Lower half of a toy quadcopter's battery pack, which a child slides in from the tail and pulls out without tools. Millimetres: x from the centre line, y from the bay's front stop toward the tail, z from the bay's floor.

- Bay: 20.2 wide at the floor, 20.4 at z 8; ceiling z 9.2; tail face y 43.1.
- Window in the floor to lock into: 8.0 wide, y 31.6 to 38.9, 1.0 deep, open to a fingertip from below.
- Cell: soft pouch 17 × 34.5 × 6.0 on 0.4 tape, from y 3.0. Its first 4.0 is a thin circuit board, high up. It needs 0.5 to swell, and must not shift in a crash.
- Plug: 5.2 × 3.0, lower corners cut 1.0, centre x 5.8, z 2.55. Side grooves 0.4 deep at y 0 to 1.2 hold it against push and pull.
- A 1.0 lid is fixed on top for good. A finger on it reaches down to the plug and keeps it in place. A web on it, behind the cell, stops whatever is pressed up through the window at z 1.35, short of the pouch.
- No side cores; 200,000 a year.

The pack locks, plugs in and comes out by one straight movement, and the tray does all three. It is an ABS injection moulding with 1.1 mm sides and a 1.0 mm floor, 20.1 mm wide at the rim. Chamfered front corners find the bay.

The catch is a tongue cut from the floor, 11 mm long, so it needs no extra piece or spring. Its barb stands 0.95 mm into the window, with 0.25 mm of play at each end. A fingertip from below lifts it out. A loop reaches 4.5 mm past the tail for pulling.

The plug drops into a slot in the front wall. The slot's edges lie in the plug's grooves, and its floor has the same cut corners, so the plug fits one way up only.

Walls stop the cell at both ends. The front one meets the pouch's shoulder, below the thin circuit board. The rim is 0.6 mm above the cell, which leaves it room to swell.

The part in build123d (millimetres):

```python
"""Battery tray. The bay's front stop lies at y = -15.3 and its floor at z = 5.5."""

import math
from build123d import *

WALL, RIB = 1.0, 1.3
FLANK = 1.1
DRAFT = 1.0
FINE_DRAFT = 0.6  # bores, ribs and hooks
LEAD_IN, INSIDE_ROUND = 0.3, 0.4
GAP = 0.1  # between mouldings that only lie against each other
SLIT = 0.8  # round a tongue
BELLY_Z = 4.5
SEAM_LOW = 14.7
TAIL_Y = 27.8
CATCH_W, CATCH_Y = 8.0, (16.3, 23.6)  # window of the battery catch
TRAY_HALF, TRAY_Y, TRAY_CORNER = 10.05, -15.3, 1.0  # at the rim: half width, front, chamfer of the front corners
TRAY_Z, TRAY_PLAY = BELLY_Z + WALL + 0.05, 0.15  # play: beside and above it
TRAY_FLOOR, TRAY_RIM = TRAY_Z + WALL, SEAM_LOW - TRAY_PLAY - WALL
GRIP_W, GRIP_L, GRIP_H, GRIP_EAR = 11.0, 4.5, 5.0, 1.5
LATCH_Y = 12.4
LATCH_W = 9.2
CATCH_PLAY = 0.25
CELL_L = 34.5
CELL_T = 6.0
CELL_Y = -12.3
CELL_BOARD = 4.0
CELL_PLAY = 0.3
CELL_TAPE = (5.0, 18.0, 0.4)
CELL_Z = TRAY_FLOOR + CELL_TAPE[2]  # a tenth of its thickness stays free under the lid, for swelling
PLUG_X = 5.8
PLUG_W = 5.2
PLUG_KEY = 1.0
GROOVE_W = FLANK + GAP
GROOVE_DEPTH = 0.4
SUB = Mode.SUBTRACT


def tan(degrees):
    return math.tan(math.radians(degrees))


def outline(*points):
    with BuildSketch() as sketch:
        Polygon(*points, align=None)
    return sketch.sketch


def drafted(sketch, z0, z1, draft=DRAFT):
    """The sketch, true to size at z0, drawn to z1 and narrowing on the way."""
    with BuildPart() as solid:
        extrude(sketch, abs(z1 - z0), dir=(0, 0, 1), taper=draft)
    return Pos(0, 0, z0) * (solid.part if z1 > z0 else solid.part.mirror(Plane.XY))


def slab(x, y, z, draft=0):
    """A block between pairs of coordinates; with draft it narrows from the first z to the second."""
    (x0, x1), (y0, y1) = sorted(x), sorted(y)
    return drafted(outline((x0, y0), (x1, y0), (x1, y1), (x0, y1)), *z, draft)


def across(points, y, width):
    """A profile in x and z, drawn along y."""
    with BuildPart() as solid:
        with BuildSketch(Plane.XZ.offset(-y)):
            Polygon(*points, align=None)
        extrude(amount=width / 2, both=True)
    return solid.part


def along(points, x, width):
    """A profile in y and z, drawn along x."""
    with BuildPart() as solid:
        with BuildSketch(Plane.YZ.offset(x)):
            Polygon(*points, align=None)
        extrude(amount=width / 2, both=True)
    return solid.part


def hollow(solid):
    """A pocket whose floor meets its walls in a round."""
    return solid.fillet(INSIDE_ROUND, solid.edges().group_by(Axis.Z)[0])


def about(middle, width):
    return middle - width / 2, middle + width / 2


def both(solid):
    """A feature of the left side, and its mirror image on the right."""
    return [solid, solid.mirror(Plane.YZ)]


def connector_slot(y):
    """A slot whose edges lie in the plug's side grooves; its keyed floor takes the plug one way up only."""
    w, key = PLUG_W - 2 * GROOVE_DEPTH + GAP, PLUG_KEY - GROOVE_DEPTH
    (x0, x1), lean = about(PLUG_X, w), (SEAM_LOW - TRAY_FLOOR) * tan(FINE_DRAFT)
    return across([(x0 + key, TRAY_FLOOR), (x1 - key, TRAY_FLOOR), (x1, TRAY_FLOOR + key), (x1 + lean, SEAM_LOW), (x0 - lean, SEAM_LOW), (x0, TRAY_FLOOR + key)], y, 2 * GROOVE_W)


def latch_slits():
    """The slit that frees the catch's tongue from the tray's floor."""
    floor, tip = (TRAY_Z, TRAY_FLOOR), CATCH_Y[1] - CATCH_PLAY
    with BuildPart() as slit:
        add(slab(about(0, LATCH_W + 2 * SLIT), (LATCH_Y, tip + SLIT), floor))
        add(slab(about(0, LATCH_W), (LATCH_Y, CATCH_Y[0] + CATCH_PLAY), floor), mode=SUB)
        add(slab(about(0, CATCH_W - 2 * CATCH_PLAY), (LATCH_Y, tip), floor), mode=SUB)
    return slit.part


def tray_plan(inset=0.0):
    """The pack from above, at the tray's rim; the chamfered front corners find the bay."""
    side = [(TRAY_HALF - TRAY_CORNER, TRAY_Y), (TRAY_HALF, TRAY_Y + TRAY_CORNER), (TRAY_HALF, TAIL_Y)]
    with BuildSketch() as sketch:
        Polygon(*side, *[(-x, y) for x, y in reversed(side)], align=None)
        if inset:
            offset(amount=-inset, kind=Kind.INTERSECTION)
    return sketch.sketch


floor, rim, end = TRAY_FLOOR, TRAY_RIM, TAIL_Y + GRIP_L
shoulder, rear, inner = CELL_Y + CELL_BOARD - CELL_PLAY, CELL_Y + CELL_L + CELL_PLAY, TRAY_HALF - WALL / 2
with BuildPart() as tray:
    add(drafted(tray_plan(), rim, TRAY_Z, FINE_DRAFT))
    chamfer(tray.edges().group_by(Axis.Z)[0].sort_by(Axis.Y)[0], LEAD_IN)
    # A loop with two ears, by which the pack is pulled out
    add(slab(about(0, GRIP_W + 2 * GRIP_EAR), (end - RIB, end), (rim, rim - GRIP_H), FINE_DRAFT))
    add(both(slab((GRIP_W / 2 - RIB, GRIP_W / 2), (TAIL_Y - WALL / 2, end - RIB / 2), (rim, rim - GRIP_H), FINE_DRAFT)))
    add(hollow(drafted(tray_plan(FLANK), rim, floor, FINE_DRAFT)), mode=SUB)
    add([connector_slot(TRAY_Y + FLANK / 2), latch_slits()], mode=SUB)
    # Walls that stop the cell in a crash: the front one meets its shoulder, under the protection board
    add(slab((-inner, inner), (shoulder - RIB, shoulder), (floor, CELL_Z + CELL_T / 2 - CELL_PLAY), FINE_DRAFT))
    add(both(slab((LATCH_W / 2 + SLIT, inner), (rear, rear + RIB), (floor, CELL_Z + CELL_T - 1), FINE_DRAFT)))
    # The catch dips into the window in the bay's floor. Pressed in by a fingertip it lies level with the floor, clear of the cell
    ramp, barb, flush = CATCH_Y[0] + CATCH_PLAY, CATCH_Y[1] - CATCH_PLAY, TRAY_Z - WALL
    add(along([(ramp, TRAY_Z), (barb - 1, flush), (barb - 0.25, flush), (barb, flush + 0.25), (barb, TRAY_Z)], 0, CATCH_W - 2 * CATCH_PLAY))
    add(along([(ramp, floor), (barb - 1, TRAY_Z + GAP), (barb, TRAY_Z + GAP), (barb, floor)], 0, CATCH_W), mode=SUB)

result = tray.part
```
